Each end of a 56 V fuel cell stack needs a conductor that gathers 19 A from the last cell plate and brings it out to an M4 ring terminal, in warm, damp air. Seen on the stack's end face from its centre (mm; x toward the terminal, z up), the face is 54 wide and 92 high, four tie rods in 6 mm sleeves pass at x ±13, z ±41.5, O-rings 11 across sit at z ±33, and the terminal belongs at x 45. A 1.5 mm insulator lies behind it, and the O-rings' 2.5 mm cord, which spans both layers, needs 15 to 25 % of squeeze; 800 a year, the same for both ends.

The O-rings settle the thickness. With 1.5 mm of insulator, 0.5 mm here leaves 2.0 mm for a 2.5 mm cord, a squeeze of 20 %.

So I laser the part from 0.5 mm copper sheet. A 1 µm gold coat over 3 µm of nickel keeps contact resistance low where damp air would tarnish bare copper; the nickel stops copper from creeping through the gold.

The plate is 50 × 88 mm, 2 mm inside the stack's edges all round, which lengthens the path to any metal nearby. Open notches 6.2 mm wide clear the rod sleeves, and 11.6 mm holes clear the O-rings.

A 14 mm wide tab runs out to x 51, with a 4.5 mm hole at x 45. Beside that hole the section is (14 − 4.5) × 0.5 = 4.75 mm², so 19 A makes 4 A/mm², which a short tab stands.

The model, in CadQuery:

```python
"""Collector. Drawn flat about its middle plane: x toward the terminal, y up the stack (the brief's z). All but its tab stands back from the insulator's edges."""

import cadquery as cq

CLEAR = {3: 3.4, 4: 4.5}  # clearance holes
CELL_W = 54
CELL_H = 92
CELL_R = 2
COLLECTOR_T = 0.5
COLLECTOR_INSET = 2
ROD_X = 13
ROD_Z = 41.5
SLEEVE_HOLE = 6.2
PORT_Z = 33
SEAL_HOLE = 11.6
TAB_W, TAB_X, TAB_END = 14, 45, 51


def four(x, y):
    return [(x, y), (-x, y), (-x, -y), (x, -y)]


def mirrored_in_x(half):
    return half + [(x, -y) for x, y in reversed(half)]


PORT_POINTS = [(0, PORT_Z), (0, -PORT_Z)]

rod_notches = (
    cq.Workplane("XY")
    .pushPoints(four(ROD_X, ROD_Z + SLEEVE_HOLE))
    .slot2D(3 * SLEEVE_HOLE, SLEEVE_HOLE, 90)
    .extrude(COLLECTOR_T, both=True)
)

x, y = CELL_W / 2 - COLLECTOR_INSET, CELL_H / 2 - COLLECTOR_INSET
collector = (
    cq.Workplane("XY")
    .polyline(mirrored_in_x([(TAB_END, TAB_W / 2), (x, TAB_W / 2), (x, y), (-x, y)]))
    .close()
    .extrude(COLLECTOR_T / 2, both=True)
    .edges("|Z")
    .fillet(CELL_R)
    .cut(rod_notches)
    .faces(">Z")
    .workplane(origin=(0, 0, 0))
    .pushPoints(PORT_POINTS)
    .hole(SEAL_HOLE)
    .pushPoints([(TAB_X, 0)])
    .hole(CLEAR[4])
)

result = collector
```
